- Joins a small servo motor to a strain-wave reducer in a robot's wrist, and centres both on one axis.
- Datum: front face of the wrist casting, forward positive. Casting: bore Ø56, eight M3 on Ø64, whose screws also pass the reducer.
- Motor, behind: pilot Ø30 × 2.25, two M4 on Ø46 through its flange.
- Reducer, in front: flange Ø70, to be centred by its outside; its mounting face lies 8 mm ahead of the motor's flange. Inside Ø52 its thin diaphragm flexes and must touch nothing.
- Seal, 14 × 30 × 5, keeps the reducer's grease from the motor.
- Outside: to clear the recess of the ring that covers it, Ø73.2, which ends 6.5 mm ahead of the datum. Peak output torque 23 N m.
- 300 a year.

Concentricity is the whole task: a motor off the reducer's axis loads the wave generator at every turn. So I turn the part from 6061 bar, and cut the lip that centres the reducer and the bore for the motor's pilot in one chucking.

The 8 mm between motor and reducer is split in half: a 4 mm spigot in the casting, and a 4 mm flange on its face. The lip is 2 mm high and 1.5 thick, which makes the outside Ø73.

One plain Ø30 bore serves both pilot and seal. It is 7.25 mm long, exactly the 2.25 of the pilot and the 5 of the seal, so no second diameter has to be held true. The face in front is relieved by 0.75 mm inside Ø52, clear of the diaphragm. Two M4 threads take the motor, and eight Ø3.4 holes pass the reducer's screws. The M4 threads run right through, as blind holes with 1 mm left in front of them would have under 4 mm of thread. Dry, they would let grease past the seal, so the motor's screws go in with thread sealant, which is renewed whenever they are taken out. They are M4 × 12: through the motor's 5 mm flange they reach 7 mm, within the threads' 7.25 mm and 1 mm short of the diaphragm.

The model, in CadQuery:

```python
"""J6 adapter."""

import cadquery as cq

J6_ADAPTER = 4
FIT = 0.03
CLEAR = {3: 3.4, 4: 4.5, 5: 5.5, 6: 6.6, 8: 9}

# MOTOR_100
MOTOR_PILOT = 30
MOTOR_CIRCLE = 46
MOTOR_SCREW = 4

# WAVE_14
WAVE_OUTSIDE = 70
WAVE_CIRCLE = 64
WAVE_COUNT = 8

NOSE_BORE_D = 56
J6_SPIGOT = 4
J6_RELIEF = (0.75, 26)
LIP_WALL, LIP_HEIGHT = 1.5, 2
EDGE = 0.5  # chamfer on the sharp outside corners

# A lip centres the reducer by its flange, and the face is relieved under the flexspline's diaphragm.
bore_r = MOTOR_PILOT / 2
spigot_r = (NOSE_BORE_D - FIT) / 2
lip = WAVE_OUTSIDE / 2
rim = lip + LIP_WALL
top = J6_ADAPTER + LIP_HEIGHT
floor = J6_ADAPTER - J6_RELIEF[0]
clamped = J6_RELIEF[1]

# (radius, height)
J6_ADAPTER_SECTION = [
    (bore_r, -J6_SPIGOT + EDGE),
    (bore_r + EDGE, -J6_SPIGOT),
    (spigot_r - EDGE, -J6_SPIGOT),
    (spigot_r, -J6_SPIGOT + EDGE),
    (spigot_r, 0),
    (rim - EDGE, 0),
    (rim, EDGE),
    (rim, top - EDGE),
    (rim - EDGE, top),
    (lip + EDGE, top),
    (lip, top - EDGE),
    (lip, J6_ADAPTER),
    (clamped, J6_ADAPTER),
    (clamped, floor),
    (bore_r + EDGE, floor),
    (bore_r, floor - EDGE),
]

part = (
    cq.Workplane("XZ")
    .polyline(J6_ADAPTER_SECTION)
    .close()
    .revolve(360, (0, 0, 0), (0, 1, 0))
)

# The motor's threads run through to the grease: its screws are M4 x 12, set in thread sealant.
part = (
    part.copyWorkplane(cq.Workplane("XY", origin=(0, 0, top)))
    .polarArray(MOTOR_CIRCLE / 2, 45, 360, 2)
    .hole(MOTOR_SCREW)
)
part = (
    part.copyWorkplane(cq.Workplane("XY", origin=(0, 0, top)))
    .polarArray(WAVE_CIRCLE / 2, 180 / WAVE_COUNT, 360, WAVE_COUNT)
    .hole(CLEAR[3])
)

result = part
```
